This is the upright wall of a round vacuum pot, 385 mm in bore and 300.5 mm high, with full vacuum inside and 101 kPa outside. It stands on a flat 6 mm steel floor cut to its outside, and carries a steel ring of 385 mm bore on its upper end, through which a lid presses down with 13 kN; both are welded on all round. Measured from its lower end, two round weld sockets pass through the front on one vertical line, with spigots 27 mm across at 174 mm and 21 mm across at 234 mm; 300 pots a year are made by a shop without a drawing press, and mass matters.

The wall has to carry the lid and resist the atmosphere without a drawn vessel, so it is mild steel sheet, laser-cut flat with its two ports, rolled and butt-welded. The seam goes at the back, far from the ports.

At 2.5 mm the lid's load gives only 13,000/(π × 387.5 × 2.5) = 4.3 MPa, and buckling would take about 23 bar. The thickness is needed at the lower end, where the bulging floor bends the wall. I estimate 165 MPa there against a yield of 235, still to be tested, so I go no thinner.

The ports are 27.4 and 21.4 mm across, which leaves 0.2 mm round each spigot for fitting before welding. Both ends are plain, so floor and ring bear directly on them.

The part in build123d (millimetres):

```python
"""Shell."""

from build123d import *

POT_R, POT_H = 385 / 2, 312  # takes a container 304 high anywhere on its floor
WALL = 2.5  # at full vacuum 165 MPa beside the bottom's weld; it buckles at 23 bar
BOTTOM_T = 6  # at full vacuum 80 MPa and 1.1 of lift in the middle
RIM_R = 210
RIM_T = 5.5
SHELL_R, SHELL_H = POT_R + WALL, POT_H - BOTTOM_T - RIM_T
WELD_GAP = 0.2
MANIFOLD_Z = 180
GAUGE_Z = 240
MANIFOLD_BOSS_D, GAUGE_BOSS_D = 30, 24  # tapped Rp1/2 and Rp1/4, which have the basic sizes of G
BOSS_STEP = 1.5
PORTS = [(z - BOTTOM_T, d / 2 - BOSS_STEP + WELD_GAP) for z, d in ((MANIFOLD_Z, MANIFOLD_BOSS_D), (GAUGE_Z, GAUGE_BOSS_D))]

with BuildPart() as shell:
    with BuildSketch():
        Circle(SHELL_R)
        Circle(POT_R, mode=Mode.SUBTRACT)
    extrude(amount=SHELL_H)
    with BuildSketch(Plane.XZ):
        for z, radius in PORTS:
            with Locations((0, z)):
                Circle(radius)
    extrude(amount=RIM_R, mode=Mode.SUBTRACT)

result = shell.part
```
